This cross member ties the two sides of an overhead carriage together at its front end. The sides are 120 mm high with inner faces 860 mm apart; their lower edge is the datum. A motor hangs with its underside 43.6 mm above the datum and reaches over the member. At each end a guide block screw, turned by an 8 mm hexagon key from straight below, has its head 110 mm above the datum, 11 mm in from the side and 29 mm behind the carriage's front face. If one side's drive runs ahead, the member passes about 1 kN horizontally from side to side. The carriage works in welding dust, and 60 members are made a year.

The motor limits the height, so I lay a 60 x 40 x 4 mm S235 tube flat, level with the sides' lower edge. That leaves 3.6 mm under the motor and puts the wide side where the load bends it. With both ends fixed, 1 kN gives 1000 x 430 mm = 430 N m there, or about 40 MPa.

The tube covers the two guide block screws. Rather than move it back under the motor, I drill a 14 mm hole straight through near each end for the key. The holes lie 1 mm from the tube's middle line, where horizontal bending stresses are close to nothing, so they cost little strength.

The bar is sawn to 860 mm and drilled in a jig, because the holes must line up with screws 70 mm above it.

The part in OpenSCAD (millimetres):

```openscad
// Front bar, along X, with the carriage's front toward -Y. Its origin is the tube's middle, 20 above the sides' lower edge.

$fn = 96;

SIDES = [-1, 1];
GAUGE = 455;  // carriage's middle to the middle of each side
BLOCK_PITCH = [72, 52];
CARRIAGE_L = 430;
BLOCK_Y = 160;
KEY_HOLE_D = 14;
CHEEK_W = 50;
BAR_H = 40;
BAR_WALL = 4;
BAR_W = 60;
BAR_L = 2 * GAUGE - CHEEK_W;
eps = 0.1;

module rounded_rectangle(w, h, r) {
    offset(r = r)
        square([w - 2 * r, h - 2 * r], center = true);
}

// A cold-formed hollow section, EN 10219.
module tube_section(w, h, wall) {
    difference() {
        rounded_rectangle(w, h, 2 * wall);
        rounded_rectangle(w - 2 * wall, h - 2 * wall, wall);
    }
}

// They let a straight key through a cross bar to the two guide block screws above it
module key_holes(end) {
    y = end * (BLOCK_Y + BLOCK_PITCH[1] / 2 - (CARRIAGE_L - BAR_W) / 2);
    for (s = SIDES)
        translate([s * (GAUGE - BLOCK_PITCH[0] / 2), y, 0])
            cylinder(d = KEY_HOLE_D, h = BAR_H + 2 * eps, center = true);
}

difference() {
    rotate([90, 0, 90])
        linear_extrude(height = BAR_L, center = true)
            tube_section(BAR_W, BAR_H, BAR_WALL);
    key_holes(-1);
}
```
